Three leaf chains hang down behind a lifting carriage to anchors at about half its height. They need something at the carriage's top edge that keeps them from swaying and knocking against each other when they go slack. It carries no lifting load and rides with the carriage.

Datum: the carriage's front face and centre line. The carriage is steel, 50 thick, with a flat top edge. The chains run vertically, centred 66.5 behind the front face, at 0 and 55 to either side. Each is 28 wide and 15.1 thick, and moves with the carriage, so nothing slides through while it lifts.

Behind them stands the lift cylinder, at most 76 across, its axis 120 behind the front face. The carriage passes it over the full height. Quantity: 150 a year.

With no lifting load to carry, a flat plate with three windows is enough. It is laser-cut from 6 mm S355 and welded on the carriage's top edge, where it rests on the full 50 and stands 30 out behind.

The windows are 18 × 32, so each chain has about 1.5 in its thickness and 2 in its width. That keeps slack chains apart without rubbing when they are tight. R3 corners are easy to cut and lie outside the chain's section.

The plate ends 80 behind the front face. This closes each window with a 4.5 strip and still passes the cylinder's widest part, whose front is at 82, with 2 to spare. It is 152 wide, which leaves 5 outside the outer windows.

The part in build123d (millimetres):

```python
"""Chain guide."""

from build123d import *

ANCHOR_W, ANCHOR_REAR, ANCHOR_LIP, ANCHOR_SLOT = 152, 80, 6, (18, 32, 3)  # the plate that guides the chains into the carriage
RAM_X = 120
TREAD_D = 92
CHAIN_PITCH = 55
CHAIN_YS = (CHAIN_PITCH, 0, -CHAIN_PITCH)
CHAIN_T = 15.1
CHAIN_R = (TREAD_D + CHAIN_T) / 2

with BuildPart() as guide:
    with BuildSketch():
        Rectangle(ANCHOR_REAR, ANCHOR_W, align=(Align.MIN, Align.CENTER))
        with Locations(*[(RAM_X - CHAIN_R, y) for y in CHAIN_YS]):
            RectangleRounded(*ANCHOR_SLOT, mode=Mode.SUBTRACT)
    extrude(amount=ANCHOR_LIP)

result = guide.part
```
